Two micro servos drive a plotter's arms, and this frame holds them and rocks to lift the pen. Origin: the middle of the rocking axis, x forward, z up.

- M3 pivot screws at both ends, in line; the outer faces are 74 mm apart.
- Servos: body 22.8 × 12.2 mm, ear holes 28 mm apart, shaft 5.3 mm off the body's middle. The shafts point up at x −6.5, y ±22.5, toward the outer ends. The ears' top faces lie at z 10.5.
- On the +y side:
  - a servo horn, across y 35.3 to 36.8, presses down about 26 mm behind the axis, with up to 20 N
  - a fixed screw head, 5.5 mm across and from y 34.5 to 37.5, stands 11 mm behind and 6 mm below the axis; it must stop the frame at 3° and 18° nose up, without rubbing between
- Spring screw, M3, on that side at x 11.3, z 5.8.
- The board is 16 mm below the axis.
- 1,000 a year.

One 2 mm sheet of 5052 makes the top and both end flaps, so no joints can shift the servos against the axis. It is laser-cut and folded down at both ends. The tilt holes are drilled after folding, because two bends would spoil their line.

The servos hang under the top with their ears against it. Two windows, 23.4 × 12.8 mm, let the bodies through with 0.3 mm all round. An 11 mm web stays between them.

The +y flap does the rest of the work in its own plane. A tail reaches back to x −28 under the horn, and an ear in front has a tapped hole for the spring. A curved slot surrounds the fixed screw head. It is 6.5 mm wide, which leaves 0.5 mm on each side, and its ends meet the head at 3° and 18°.

A slot in each bend eases folding.

The model, in CadQuery:

```python
"""Cradle."""

import math
import cadquery as cq

SHEET, BEND_R = 2, 2
BEND_OUT = BEND_R + SHEET
BEND_K = 0.38
NEUTRAL_R = BEND_R + BEND_K * SHEET
BEND_SLOT_L, BEND_SLOT_W, BEND_SLOT_X = 10.5, 4.5, -5.5  # a slot as wide as each bend eases it
M3 = 3
M3_CLOSE = 3.1
M3_HEAD = 5.5
M2_CLEAR = 2.2
LEAD_IN = 0.3
SERVO_L = 22.8
SERVO_W = 12.2
SERVO_MID = 5.3
EAR_PITCH = 28
EAR_HOLES = (SERVO_MID - EAR_PITCH / 2, SERVO_MID + EAR_PITCH / 2)
SERVO_PLAY = 0.3
BOSS_R = 6
RELIEF_W = 2.5
STOP_SCREW = (-11, -6)  # a fixed screw beside the far flap; its head is the cradle's stop
TILT = 6  # nose up, with the pen on the paper
TILT_STOPS, STOP_PLAY = (-3, 12), 0.5  # from there, the ends of a slot in the far flap meet the stop screw
CRADLE_HALF, CRADLE_TOP, CRADLE_REAR, CRADLE_FRONT, FLAP_FRONT = 37, 12.5, -16.5, 6.5, 3.5
FLAP_TOP, TOP_HALF = CRADLE_TOP - BEND_OUT, CRADLE_HALF - BEND_OUT
SHOULDER_X, SHOULDER_Y = -6.5, 22.5
SPRING_EAR, SPRING_EAR_R, TAIL_X, TAIL_TOP, TAIL_BOTTOM = (11.3, 5.8), 4, -28, 7.8, -11


def rounded(*corners):
    """An outline through corners (x, y), or (x, y, radius) where they are rounded."""
    points = [corner[:2] for corner in corners]
    outline = cq.Sketch().polygon(points + points[:1])
    for x, y, radius in (corner for corner in corners if len(corner) == 3):
        outline = outline.vertices(cq.selectors.NearestToPointSelector((x, y, 0))).fillet(radius).reset()
    return outline


def slotted_bend(x0, x1):
    """A quarter bend about the x axis, from +y to +z, with its slot."""
    spread = math.tan(BEND_SLOT_W / 2 / NEUTRAL_R)
    diagonal = cq.Plane(origin=(BEND_SLOT_X, 0, 0), xDir=(1, 0, 0), normal=(0, 1, 1))
    straight = (BEND_SLOT_L - BEND_SLOT_W) / 2
    waist = straight + 2 / 3 * BEND_SLOT_W
    sections = []
    for reach in (BEND_R / 2, BEND_OUT + 1):
        half = reach * spread
        sections.append(
            cq.Workplane(diagonal)
            .workplane(offset=reach)
            .moveTo(-straight, -half)
            .lineTo(straight, -half)
            .bezier([(waist, -0.8 * half), (waist, 0.8 * half), (straight, half)], includeCurrent=True)
            .lineTo(-straight, half)
            .bezier([(-waist, 0.8 * half), (-waist, -0.8 * half), (-straight, -half)], includeCurrent=True)
            .close()
            .val()
        )
    return (
        cq.Workplane("XY")
        .moveTo(x0, BEND_R)
        .rect(x1 - x0, SHEET, centered=False)
        .revolve(90, (0, 0, 0), (1, 0, 0))
        .cut(cq.Solid.makeLoft(sections, True))
    )


SHOULDER_EARS = [(SHOULDER_X, side * (SHOULDER_Y - x)) for side in (-1, 1) for x in EAR_HOLES]


def cradle_top():
    front = [(FLAP_FRONT, TOP_HALF), (CRADLE_FRONT, TOP_HALF - 3, 1), (CRADLE_FRONT, 5, 1), (CRADLE_FRONT - 1.5, 3, 1)]
    outline = rounded((CRADLE_REAR, -TOP_HALF), (CRADLE_REAR, TOP_HALF), *front, *[(x, -y, *r) for x, y, *r in front[::-1]])
    servos = (
        cq.Workplane("XY", origin=(SHOULDER_X, 0, CRADLE_TOP - SHEET))
        .rarray(1, 2 * (SHOULDER_Y - SERVO_MID), 1, 2)
        .rect(SERVO_W + 2 * SERVO_PLAY, SERVO_L + 2 * SERVO_PLAY)
        .extrude(SHEET)
        .edges("|Z")
        .fillet(1)
    )
    return (
        cq.Workplane("XY", origin=(0, 0, CRADLE_TOP - SHEET))
        .placeSketch(outline)
        .extrude(SHEET)
        .cut(servos)
        .pushPoints(SHOULDER_EARS)
        .circle(M2_CLEAR / 2)
        .cutBlind(SHEET)
    )


def near_flap():
    outline = rounded((CRADLE_REAR, FLAP_TOP), (CRADLE_REAR, -BOSS_R, 3), (BOSS_R, -BOSS_R, BOSS_R), (BOSS_R, 3, 4),
                      (FLAP_FRONT, 5, 1), (FLAP_FRONT, FLAP_TOP))
    return (
        cq.Workplane("XZ", origin=(0, SHEET - CRADLE_HALF, 0))
        .placeSketch(outline)
        .extrude(SHEET)
        .faces("<Y")
        .workplane(origin=(0, 0, 0))
        .cskHole(M3_CLOSE, M3_CLOSE + 2 * LEAD_IN, 90)
    )


def far_flap():
    """With the tail that the horn presses, the ear for the spring, and the slot round the stop screw's head."""
    x, y, r = *SPRING_EAR, SPRING_EAR_R
    outline = rounded((CRADLE_REAR, FLAP_TOP), (CRADLE_REAR, 5.5, 2), (TAIL_X + 5, 5.5, 1), (TAIL_X + 3, TAIL_TOP, 1.5),
                      (TAIL_X, TAIL_TOP, 1.8), (TAIL_X, 3, 2), (-19, -2, 3), (-16, TAIL_BOTTOM, 5), (-8, TAIL_BOTTOM, 4), (-4, -BOSS_R, 3),
                      (BOSS_R, -BOSS_R, BOSS_R), (BOSS_R, y - r, 1),
                      (x + r, y - r, r - 0.1), (x + r, y + r, r - 0.1), (FLAP_FRONT + RELIEF_W, y + r, 1),
                      (FLAP_FRONT + RELIEF_W, FLAP_TOP - 1.5, 1.1), (FLAP_FRONT, FLAP_TOP - 1.5, 1.1), (FLAP_FRONT, FLAP_TOP))
    reach, bearing = math.hypot(*STOP_SCREW), math.degrees(math.atan2(STOP_SCREW[1], STOP_SCREW[0]))
    slack = math.degrees(STOP_PLAY / reach)
    start, end = bearing - TILT - TILT_STOPS[1] + slack, bearing - TILT - TILT_STOPS[0] - slack
    middle = (start + end) / 2
    inner, outer = reach - M3_HEAD / 2 - STOP_PLAY, reach + M3_HEAD / 2 + STOP_PLAY

    def polar(radius, angle):
        return radius * math.cos(math.radians(angle)), radius * math.sin(math.radians(angle))

    return (
        cq.Workplane("XZ", origin=(0, CRADLE_HALF, 0))
        .placeSketch(outline)
        .extrude(SHEET)
        .moveTo(*polar(outer, start))
        .threePointArc(polar(outer, middle), polar(outer, end))
        .tangentArcPoint(polar(inner, end), relative=False)
        .threePointArc(polar(inner, middle), polar(inner, start))
        .tangentArcPoint(polar(outer, start), relative=False)
        .close()
        .moveTo(*SPRING_EAR)
        .circle(M3 / 2)
        .cutBlind(SHEET)
        .faces(">Y")
        .workplane(origin=(0, 0, 0))
        .cskHole(M3_CLOSE, M3_CLOSE + 2 * LEAD_IN, 90)
    )


def make_cradle():
    bend = slotted_bend(CRADLE_REAR, FLAP_FRONT)
    return (
        cradle_top()
        .union(bend.translate((0, TOP_HALF, FLAP_TOP)))
        .union(bend.rotate((0, 0, 0), (1, 0, 0), 90).translate((0, -TOP_HALF, FLAP_TOP)))
        .union(near_flap())
        .union(far_flap())
    )


result = make_cradle()
```
